Insulates a relay's three live contact blades from the iron armature that moves them.

- Datum: the armature's front face; heights from the hinge line.
- Armature: 15.2 mm wide from above the hinge to 11 below, then narrowing to a nose 8.4 wide at 14.1 below.
- Blades: 250 V, 3.2 wide, 6.6 apart, the middle one central. Their rear faces are 1.65 in front of the datum. From 3.3 below the hinge up they bend forward 20°; at rest they flex back 0.1 at 15 below.
- A plastic crossbar round the blades, centred 6.2 below the hinge, clamps this piece to the armature with two 2.0 mm studs, 3.3 either side. It needs at least 0.7 of the 1.65 mm.
- From blade to armature there must be 2.5 mm round any edge.
- Room: cover walls 9.1 either side; fixed terminals begin 17.8 below.
- It swings, so keep it light. 500,000 a year.

The straight gap of 1.65 mm is too short for 250 V, so the piece has to force a detour of 2.5 mm. A flat plate does that with the least mass.

At 0.8 mm thick it leaves 0.85 for the crossbar. It overhangs the armature by 1.0 mm at the sides and below the nose. The way from a blade round its edge is then 0.85 + 0.8 + 1.0 = 2.65 mm. That makes it 17.2 mm wide, 0.5 mm clear of each cover wall, and it ends 15.1 below the hinge, 2.7 above the terminals. There the flexed blades leave 2.55 at rest. Its top is 0.1 above the hinge, where the bent blades keep about 2.7 mm.

Two 2.1 mm holes take the studs with 0.1 mm of play, which staking must centre.

It is moulded in flame-retardant, glass-filled PBT, which stays stiff at this thickness. The mould parts at the flat back, so it needs no slides.

CAD program (CadQuery, mm):

```python
"""Carrier. Insulating plate between the armature and the blades."""

import cadquery as cq

FIT = 0.1
POLE_PITCH = 6.6
BAR_L = 17.2
BAR_Y = -6.2
CARRIER_T, CARRIER_Y = 0.8, (-15.1, 0.1)
STUD_D = 2
STUDS, STUD_HOLE = (POLE_PITCH / 2, -POLE_PITCH / 2), STUD_D + FIT

carrier = (
    cq.Workplane("XY")
    .center(0, sum(CARRIER_Y) / 2)
    .rect(BAR_L, CARRIER_Y[1] - CARRIER_Y[0])
    .extrude(CARRIER_T)
    .edges("|Z")
    .fillet(0.8)
)
holes = (
    cq.Workplane("XY")
    .pushPoints([(side, BAR_Y) for side in STUDS])
    .circle(STUD_HOLE / 2)
    .extrude(CARRIER_T)
)

result = carrier.cut(holes)
```
